Two half barrels meet where a drone's arm unfolds, and this ring locks them by hand. All x positions run outward from the fold pin along the arm.

- One half has a square right-hand thread on half its circumference: 48 mm outside, 44 mm root, pitch 5 mm, x = 18 to 38.
- The other half is plain, 44 mm in diameter. From x = 75.9 it tapers as a cone, down to 41.6 mm at its end at x = 79.5.
- Its hinge lug stands out past the barrel up to x = 13.5; the ring must stay beyond that. From x = 79.5 outward the arm is a plain tube, 40 mm in diameter, on which the released ring slides.
- When released, the ring must clear everything up to x = 38.2 and stay on the arm.
- A rotor lifts with 150 N at x = 382.
- It must not shake loose, and must turn in gloved hands.
- Rain, dust and sun. 200 are needed a year.

A coarse internal thread, a cone and grip ribs in one piece suit laser sintering in PA12, which needs no unscrewing mould.

The ring runs from x = 15 to 84. Its thread bites on the fixed half while its inner cone pushes the moving half home, so tightening takes up the play. The thread has 0.6 mm of clearance, for powder-printed surfaces and dirt. Five turns move the ring 25 mm, and its near end then stands at x = 40, clear of the joint.

The body is 54 mm outside. At the thread's root its wall is 2.7 mm. If the ring carried all the bending there, 150 N x 364 mm = 55 N m would give about 10 MPa, well below what PA12 bears.

A groove at x = 45 takes a 44 x 2 O-ring, squeezed by 0.3 mm on the plain barrel, whose friction resists shaking. Twenty-four ribs, 1 mm proud, give gloves a hold.

The model, in CadQuery:

```python
"""Collar. Screws onto the fixed half barrel, and draws the moving half against it by the cone."""

import cadquery as cq

HINGE_D = 44
THREAD_D = 48
THREAD_PITCH = 5
THREAD_X = (18, 38)
THREAD_PLAY = 0.6
COLLAR_D = 54
COLLAR_START = 15
COLLAR_END = 84
COLLAR_RIBS = 24
CONE = ((75, 22.3), (81, 20.3))
FOLD_RING_X = 45
FOLD_CORD = 2


def turned(points):
    """A profile revolved: (x, radius) about X."""
    return cq.Workplane("XZ").polyline(points).close().revolve(360, (0, 0, 0), (1, 0, 0))


def lead_in(d, mouth, way, size=0.6):
    return cq.Workplane(obj=cq.Solid.makeCone(d / 2 + size, d / 2, size, cq.Vector(*mouth), cq.Vector(*way)))


def square_groove(radii, width, start, turns):
    """The turns of a right-hand groove on X; the first starts toward -y, with its middle at start."""
    path = cq.Wire.makeHelix(THREAD_PITCH, THREAD_PITCH, radii[0])
    turn = (
        cq.Workplane("XZ")
        .center(sum(radii) / 2, 0)
        .rect(radii[1] - radii[0], width)
        .sweep(cq.Workplane(obj=path), isFrenet=True)
        .val()
    )
    return [
        turn.moved(cq.Plane((start + k * THREAD_PITCH, 0, 0), (0, -1, 0), (1, 0, 0)).location)
        for k in range(turns)
    ]


THREAD_START = THREAD_X[0] - THREAD_PITCH / 2

r, start, bore, thread_end = COLLAR_D / 2, COLLAR_START, CONE[0][1], THREAD_X[1] + 2
near, far, root = FOLD_RING_X - 0.7 * FOLD_CORD, FOLD_RING_X + 0.7 * FOLD_CORD, HINGE_D / 2 + 0.85 * FOLD_CORD

p = turned([(start, bore), (start, r), (thread_end, r), (thread_end, bore)])
for turn in square_groove((bore - 1, (THREAD_D + THREAD_PLAY) / 2), THREAD_PITCH / 2 + THREAD_PLAY, THREAD_START - THREAD_PITCH / 2, 6):
    p = p.cut(cq.Workplane(obj=turn))

p = p.union(turned([
    (start, r - 1), (start, r), (start + 1, r + 1), (start + 6, r + 1), (start + 7, r), (COLLAR_END - 16, r), (COLLAR_END - 1, r - 4), (COLLAR_END, r - 5),
    (COLLAR_END, CONE[1][1]), *reversed(CONE), (far, bore), (far, root), (near, root), (near, bore), (thread_end, bore), (thread_end, r - 1),
]))

ribs = (
    cq.Workplane("YZ", origin=(start + 11, 0, 0))
    .polarArray(r, 0, 360, COLLAR_RIBS)
    .rect(2, 3.2)
    .extrude(41)
)
p = p.union(ribs)

p = p.cut(lead_in(2 * bore, (start, 0, 0), (1, 0, 0), 1.5))
p = p.cut(turned([(far + 4, bore), (far + 6, r - 2.8), (COLLAR_END - 17, r - 2.8), (COLLAR_END - 12, bore)]))

result = p
```
